This flange joins a load cell to the yoke of a printer's lift, and lets us set the build plate parallel to the window in pitch and roll.

Datum is the middle of the lower edge of the yoke's upright face, 88 mm wide and 70 high; y runs forward, z up. The yoke has M4 threads at x ±32, z 7 and 62, and recesses 13 across and 6.5 deep opposite the cell's screws. The cell, 40 wide and 38 high about z 31.5, ends at y 9 with M6 threads on 26 x 22. Its cable leaves at the right, z 35, and passes the yoke at x 36. The arm on the cell's far end stops at y 23 and must stay free; it is 55 wide up to z 10, wider above, and its top is at z 55.5.

Peel pulls down with 300 N at y 112. A stalled lift pushes up with 1350 N at y 168. 300 a year.

The flange must adjust pitch and roll yet carry a stalled lift, so it stands on the yoke by a heel, 12 mm high and 1 mm proud along its lower edge, and by two M5 jack screws at z 64. Turning these sets the pitch. The four M4 screws have 4.5 mm holes, and that play sets the roll.

The stall tries to lift the lower edge off the yoke. About the jack screws, the two lower M4 screws see 1350 x 168 / 57 = 3980 N, or 2.0 kN each, which they hold.

The flange is 79 x 70 and 22 thick, so the arm stays 1 mm away. The M4 heads, 7 across and 4 high, reach past the arm's end: the lower two lie beside it with 1 mm to spare, the upper two 3 mm above it. A pocket 48 x 41, 13 deep, takes the cell's end without touching its sides. Behind it 8 mm is left for the M6 screws, whose heads lie in the yoke's recesses. A 7 mm slot lets the cable out.

It is milled from 6061 and anodised.

CAD program (OpenSCAD, mm):

```openscad
// Arm flange. Carries the load cell's fixed end, and stands on the yoke by a heel and two jack screws.
// With the build plate flat on the window, these set the pitch, and the play of the four screws the roll.
// The origin is the middle of the build plate's underside, and y runs back; the datum on the yoke lies at y 112, z 42.

$fn = 96;
eps = 0.01;

CLEAR_4 = 4.5;
CLEAR_6 = 6.6;
ARM_FLANGE = 90;
YOKE_FACE = 112;
ARM_R = 5;
SOCKET_R = 6.5;
FLANGE_W = 79;
FLANGE_Z0 = 42;
FLANGE_Z1 = 112;
CELL_W = 40;
CELL_H = 38;
CELL_L = 60;
CELL_FRONT = 43;
CELL_Z = 73.5;
CELL_BACK = CELL_FRONT + CELL_L;
CELL_ROOM = [CELL_W + 8, CELL_H + 3];
ARM_SCREWS = pair(32, [49, 104]);
CELL_SCREWS = four(26, 22, [0, CELL_Z]);
HEEL_H = 12;
HEEL_T = 1;
JACK_SCREWS = pair(22, [106]);
FINGER_X = 36;
CELL_LEAD_Z = 77;
CELL_LEAD_W = 7;

// Places at -x and +x in each row.
function pair(x, rows) = [for (v = rows, s = [-1, 1]) [s * x, v]];

// The corners of a rectangle a x b.
function four(a, b, at = [0, 0]) =
    [for (t = [-1, 1], s = [-1, 1]) [at[0] + s * a / 2, at[1] + t * b / 2]];

module block(x0, x1, y0, y1, z0, z1) {
    translate([x0, y0, z0])
        cube([x1 - x0, y1 - y0, z1 - z0]);
}

// Extrudes a profile, drawn in x and z, from y0 to y1.
module along_y(y0, y1) {
    translate([0, y1, 0])
        rotate([90, 0, 0])
            linear_extrude(y1 - y0)
                children();
}

module rounded_rectangle(size, r) {
    offset(r = r)
        square([size[0] - 2 * r, size[1] - 2 * r], center = true);
}

// An upright rectangle with round corners.
module panel(width, z0, z1, r) {
    translate([0, (z0 + z1) / 2])
        rounded_rectangle([width, z1 - z0], r);
}

// The hollow in which the load cell lies, free on all sides.
module cell_room(y0, y1) {
    along_y(y0, y1)
        translate([0, CELL_Z])
            rounded_rectangle(CELL_ROOM, SOCKET_R);
}

module drill(places, d) {
    along_y(ARM_FLANGE - eps, YOKE_FACE + eps)
        for (p = places)
            translate(p)
                circle(d = d);
}

difference() {
    along_y(ARM_FLANGE, YOKE_FACE)
        panel(FLANGE_W, FLANGE_Z0, FLANGE_Z1, ARM_R);

    block(-FLANGE_W, FLANGE_W, YOKE_FACE - HEEL_T, YOKE_FACE + eps, FLANGE_Z0 + HEEL_H, FLANGE_Z1 + eps);
    cell_room(ARM_FLANGE - eps, CELL_BACK);

    // for the cable's outlet
    block(0, FLANGE_W, ARM_FLANGE - eps, CELL_BACK, CELL_LEAD_Z - CELL_LEAD_W / 2, CELL_LEAD_Z + CELL_LEAD_W / 2);
    along_y(ARM_FLANGE - eps, YOKE_FACE + eps)
        hull()
            for (x = [FINGER_X, FLANGE_W - FINGER_X])
                translate([x, CELL_LEAD_Z])
                    circle(d = CELL_LEAD_W);

    drill(ARM_SCREWS, CLEAR_4);
    drill(JACK_SCREWS, 5);
    drill(CELL_SCREWS, CLEAR_6);
}
```
